We need the outer cover for a load wheel on a driverless forklift. The wheel runs under a steel hood, and the cover closes the hood's outer end.

Take the axle's centre as datum, 115 mm above the floor. The hood is 4 mm thick, with an outside radius of 125 mm over the top and straight sides down to 53 mm below the axle. Flush with its end, just inside it, lies an 8 mm steel plate with two M6 threads, 73 mm to each side of the axle and 73 mm above it. A countersunk screw in the axle's end sits flush with that plate and must be hidden.

The truck's bumper stands 13 mm further out than the hood's end; nothing here may pass it, screw heads included. Expect scrapes from pallets and shoes. 400 a year.

The cover has to close a flat end, survive scrapes and stay inside 13 mm. A flat 4 mm S235 plate does that: laser cut, tumbled to take off the sharp edges, and powder coated. With M6 button heads it stands out about 7 mm.

The outline follows the hood at a radius of 124.5 mm, half a millimetre inside its edge, so no lip sticks out to catch a pallet. It still laps 3.5 mm of the hood's 4 mm wall and covers the joint to the plate inside. The straight sides end level with the hood, 53 mm below the axle.

Two 6.6 mm holes match the M6 threads. A 10 mm screw leaves 6 mm of thread in the 8 mm plate, so it doesn't come through toward the wheel. The middle stays closed and hides the axle's screw.

The part in CadQuery (millimetres):

```python
"""Guard lid. The origin is at floor level, 115 mm below the axle's centre; y points up, and z runs through the plate's thickness."""

import cadquery as cq

WHEEL_D = 230
AXLE_Z = WHEEL_D / 2
GUARD_R = 125
GUARD_T = 4
GUARD_FOOT = 62
GUARD_SCREWS = [(y, AXLE_Z + z) for y, z in ((-73, 73), (73, 73))]


def arch(r, foot):
    """A round top about the load axle, with straight sides down to foot."""
    return (
        cq.Workplane("XY")
        .moveTo(r, AXLE_Z)
        .threePointArc((0, AXLE_Z + r), (-r, AXLE_Z))
        .lineTo(-r, foot)
        .lineTo(r, foot)
        .close()
    )


result = (
    arch(GUARD_R - 0.5, GUARD_FOOT)
    .extrude(GUARD_T)
    .cut(cq.Workplane("XY").pushPoints(GUARD_SCREWS).circle(6.6 / 2).extrude(GUARD_T))
)
```
